In the ladder-shaped frame of a seed row, this is the lower lengthwise member, and it also houses the row's tension spring. With the row's pivot as datum, its centre line runs 115 mm below; three 25 mm square uprights are welded on top at 14.5, 127 and 234.5 mm behind, and a 5 mm guard rod underneath at 200 mm; the spring, 18 mm outside, hooks at 28 mm on a fixed tab that enters from the front, and is drawn by an eye bolt through a seat on the bar's rear end at 247 mm. The web of the fixed bracket in front ends 10 mm ahead of the pivot; the spring presses the bar with up to 400 N, a stone can push the opener sideways with 280 N, 306 mm behind the pivot and 144 mm below this bar's centre line, and twenty bars a year work in wet soil.

A closed tube does both jobs: it stiffens the frame and keeps straw and stones off the spring. I use 25 mm square stainless tube, the same width as the uprights, so the welds lie flush.

The wall is 1.5 mm. That leaves 22 mm inside, or 2 mm on each side of the spring, which it needs because the bar swings past the fixed front hook.

The spring's 400 N is only 3 MPa over the section. The stone counts for more: if this bar alone took its 280 N, 292 mm behind the front upright and 144 mm below the centre line, it would see 82 Nm of bending and 40 Nm of twist. That is about 84 MPa, with 25 MPa of shear: 95 MPa together, under half of yield.

It is sawn square to 246 mm, starting 1 mm behind the pivot and so 11 mm clear of the bracket's web. Both ends stay open, the front for the tab and the rear for the spring's seat. It needs no holes.

The part in CadQuery (millimetres):

```python
"""Lower bar, drawn standing: z runs to the rear from the middle of its front end, and y is up. The row's pivot lies at y = 115, z = -1."""

import cadquery as cq

BAR = 25
BAR_WALL = 1.5
LADDER_L = 247
HEEL_U = 1
LOWER_BAR = (BAR, BAR_WALL, LADDER_L - HEEL_U)


def square_tube(side, wall, length):
    bore = side - 2 * wall
    outer = cq.Workplane("XY").rect(side, side).extrude(length).edges("|Z").fillet(2 * wall)
    inner = cq.Workplane("XY").rect(bore, bore).extrude(length).edges("|Z").fillet(wall)
    return outer.cut(inner)


result = square_tube(*LOWER_BAR)
```
